Design the housing for a patient's stop button, held beside an armrest, 20 a year.

It sits on a flat bracket face, which is the datum. On the housing's axis the bracket has an 11 mm cable hole, and M4 threads 9.5 above and below it. The front is closed by a separate cap, fixed 16.5 mm left and right of the axis. The button's body, 14 mm in diameter, reaches 14 mm back through the cap into your part. Behind it, four leads from an 8 mm cable need about 30 mm to bend and be soldered.

The armrest's steel bar runs alongside, its near edge 25 mm from the axis. The patient may strike the button with 200 N, straight back. Wiped with disinfectant.

The leads set the length: 14 mm for the button, 31 for the wiring and a 5 mm floor make 50. The outside is 40 × 34, which leaves 5 mm to the bar.

At this volume I mill it from 6061-T6 bar in two set-ups and tumble it. The pocket is 26 × 28 and 45 deep. Its corners have an 8 mm radius, so a stout cutter can reach the floor.

The walls are unequal on purpose. Left and right they are 7 mm, to hold the cap's M3 threads, 8 deep. Above and below, 3 mm is enough, and the pocket's height leaves room for the M4 screw heads on the floor. Those two holes are 4.5 mm, and the cable comes through an 11 mm hole between them.

The 200 N blow goes straight down the walls, about 0.3 MPa.

The model, in CadQuery:

```python
"""Hand box."""

import cadquery as cq

PITCH = {3: 0.5, 4: 0.7, 5: 0.8, 6: 1, 8: 1.25, 10: 1.5}
CORE = {3: 2.5, 4: 3.3, 5: 4.2, 6: 5, 8: 6.8, 10: 8.5}
CLEAR = {3: 3.4, 4: 4.5, 5: 5.5, 6: 6.6, 8: 9, 10: 11}
HAND_BOX = (40, 34, 50)
HAND_POCKET = (26, 28)
HAND_CORNER = 8
HAND_FLOOR = 5
HAND_CAP_SCREW = 16.5
HAND_BOX_SCREW = 9.5
HAND_CABLE = 11
SIDES = (-1, 1)


def tapped(body, points, d, depth):
    """A blind thread, with its tap drill three pitches deeper."""
    body = body.pushPoints(points).hole(d, depth)
    return body.pushPoints(points).hole(CORE[d], depth + 3 * PITCH[d])


HAND_BOX_HOLES = [(0, side * HAND_BOX_SCREW) for side in SIDES]
HAND_CAP_HOLES = [(side * HAND_CAP_SCREW, 0) for side in SIDES]

w, h, length = HAND_BOX
pocket = cq.Sketch().rect(*HAND_POCKET).vertices().fillet(HAND_CORNER).reset()
box = (
    cq.Workplane("XY")
    .rect(w, h)
    .extrude(length)
    .edges("|Z")
    .fillet(2)
    .faces(">Z")
    .workplane(origin=(0, 0, length))
    .placeSketch(pocket)
    .cutBlind(HAND_FLOOR - length)
    .pushPoints([(0, 0)])
    .hole(HAND_CABLE)
    .pushPoints(HAND_BOX_HOLES)
    .hole(CLEAR[4])
)
box = tapped(box, HAND_CAP_HOLES, 3, 8)

result = box
```
